This ring surrounds the winding of a drone motor, holds its 28 magnets against 4,080 rpm and closes their magnetic circuit, with 0.19 mWb from each pole. Measured down from its top edge, an aluminium cap enters with a spigot of 87.06 mm diameter over 2.5 mm, and with dogs between the magnets on to 4.5 mm, the magnets lie from 2.5 to 32.5 mm on an outside diameter of 86.9 mm, and a plastic comb below them ends at 34.5 mm; the fixed base, 88 mm across, begins at 36.5 mm, and the motor may not exceed 105 mm in diameter. It passes on 9 N m at peak, is sprayed with farm chemicals, and 40,000 are made a year.

The wall is set by flux. Half a pole's flux, 0.095 mWb, runs round the ring through 30 mm of height: 2.5 mm of steel gives 1.27 T, while 1.5 mm would need 2.1 T and saturate. Mild steel S235 carries this well and is cheap.

The bore is 87 mm. That gives the magnets a 0.05 mm bond line and the cap's spigot a 0.06 mm press. Speed pushes the magnets outward onto the steel, so the adhesive isn't what retains them. The outside comes to 92 mm.

A height of 35 mm covers the comb with 0.5 mm to spare and leaves 1.5 mm to the base. Small chamfers lead the cap and magnets in.

Seamless tube wastes little metal. Bore and outside are turned in one chucking for balance. The ring is then e-coated, with the bore masked because the magnets are bonded there. The adhesive is spread over the whole bore, so that it also seals the bare steel between the magnets and at the lower edge against the spray.

The model, in OpenSCAD:

```openscad
// Rotor ring. Its lower edge is at z = 0; the top edge, from which the brief measures down, is at z = 35.

$fn = 360;

EDGE = 0.3;  // broken edges
BELL_D = 92;
RING_WALL = 2.5;
RING_H = 35;
RING_BORE = BELL_D - 2 * RING_WALL;

module ring() {
    rotate_extrude()
        polygon([
            [RING_BORE / 2 + EDGE, 0],
            [BELL_D / 2 - EDGE, 0],
            [BELL_D / 2, EDGE],
            [BELL_D / 2, RING_H - EDGE / 2],
            [BELL_D / 2 - EDGE / 2, RING_H],
            [RING_BORE / 2 + EDGE, RING_H],
            [RING_BORE / 2, RING_H - EDGE],
            [RING_BORE / 2, EDGE]
        ]);
}

ring();
```
